Two cable bundles enter a robot's base from the rear and then rise through its turning axis, where they twist. They need an anchor just inside the entry, so that the twisting never reaches the plugs.

Datum: the centre of the entry opening, on the machined rear face of the base.

- The opening is 396 mm wide and 140 mm high. A frame fitted later leaves 436 × 158 mm of that face clear, on the same centre.
- Behind it, the tunnel is at least 260 mm wide to a depth of 150 mm.
- The bundles are 29 and 22 mm thick. They run straight inward, 22 mm to either side of the centre, with their undersides 37.5 mm below it.
- Each is to be held about 90 mm inside the face.
- Load: the bundles' weight, up to 20 N together.
- Sheltered but not sealed, so at times damp; bare cable screens nearby. Make 3,000 a year.

The bundles need a shelf inside an opening that offers enough metal for screws only at its sides. So a strip 432 mm long and 20 mm high spans the opening, with an M5 screw at each end, 208 mm from the middle. From its upper edge a tongue 120 mm wide and 110 mm long bends inward.

The tongue carries two pairs of 12 × 4 mm slots. A cable tie round the 20 mm bridge between each pair holds a bundle flat on top.

The 20 N load, about 90 mm in, twists the strip with 0.9 N m on each side. In 3.04 mm sheet that gives about 16 MPa and lets the ties sink by about 1 mm, which cables don't mind.

It is laser-cut S235 with one bend. The bend starts at the strip's edge, so it needs no relief cuts. Zinc plating is enough in a sheltered space.

The tongue ends 25 mm past the ties, where the moving bundles bear on it and a square laser-cut edge would chafe them. So the upper edge there is rounded to a radius of 1 mm, before the sheet is bent. The rounding takes up the middle 100 mm; the bundles lie within 37 mm of the middle.

The model, in OpenSCAD:

```openscad
// Tie plate.
//
// The origin is the middle of the strip's upper edge, on the base's rear face, 44 mm below the centre of the entry opening; y points up and z out of the base.

$fn = 96;
eps = 0.01;

sheet = 3.04;
sheet_radius = 3.5;

foot = [432, 20];
foot_corner = 4;
wide = 120;
long = 110;
leaf_corner = 8;
edge_long = 100;
edge_radius = 1;
ties = [[22, 85], [-22, 85]];  // power, signal
bolts = [[-208, -10], [208, -10]];
clearance = 5.5;  // for M5


module oblong(long, wide) {
    hull()
        for (x = [-1, 1] * (long - wide) / 2)
            translate([x, 0]) circle(d = wide);
}

// A plain flange's face.
module leaf(wide, long, corner) {
    hull() {
        translate([-wide / 2, 0]) square([wide, long - corner]);
        for (x = [-1, 1] * (wide / 2 - corner))
            translate([x, long - corner]) circle(corner);
    }
}

// Two slots for a cable tie round a bundle that runs along y.
module tie_slots() {
    for (x = [-12, 12])
        translate([x, 0]) rotate(90) oblong(12, 4);
}

// The flat of the sheet piece that stays on z = 0.
module foot() {
    linear_extrude(sheet)
        difference() {
            translate([0, -foot.y / 2])
                offset(r = foot_corner)
                    square([foot.x - 2 * foot_corner, foot.y - 2 * foot_corner], center = true);
            for (p = bolts)
                translate(p) circle(d = clearance);
        }
}

// The quarter turn from the foot to the tongue, which reaches eps into both.
module bend() {
    inner = sheet_radius;
    outer = sheet_radius + sheet;
    step = 360 / $fn;
    translate([0, 0, -sheet_radius])
        rotate([90, 0, 90])
            linear_extrude(wide, center = true)
                polygon([
                    [outer, -eps],
                    for (a = [0 : step : 90]) outer * [cos(a), sin(a)],
                    [-eps, outer],
                    [-eps, inner],
                    for (a = [0 : step : 90]) inner * [sin(a), cos(a)],
                    [inner, -eps]
                ]);
}

// The flange beyond the bend, lying flat with its root on y = 0.
module tongue() {
    r = edge_radius;
    difference() {
        linear_extrude(sheet)
            difference() {
                leaf(wide, long, leaf_corner);
                for (p = ties)
                    translate(p) tie_slots();
            }
        // the moving bundles bear on the upper edge of the tongue's end, so it is rounded
        translate([0, long - r, sheet - r])
            rotate([90, 0, 90])
                linear_extrude(edge_long, center = true)
                    difference() {
                        square(2 * r);
                        circle(r);
                    }
    }
}

union() {
    foot();
    bend();
    translate([0, 0, -sheet_radius])
        rotate([-90, 0, 0])
            translate([0, 0, sheet_radius])
                tongue();
}
```
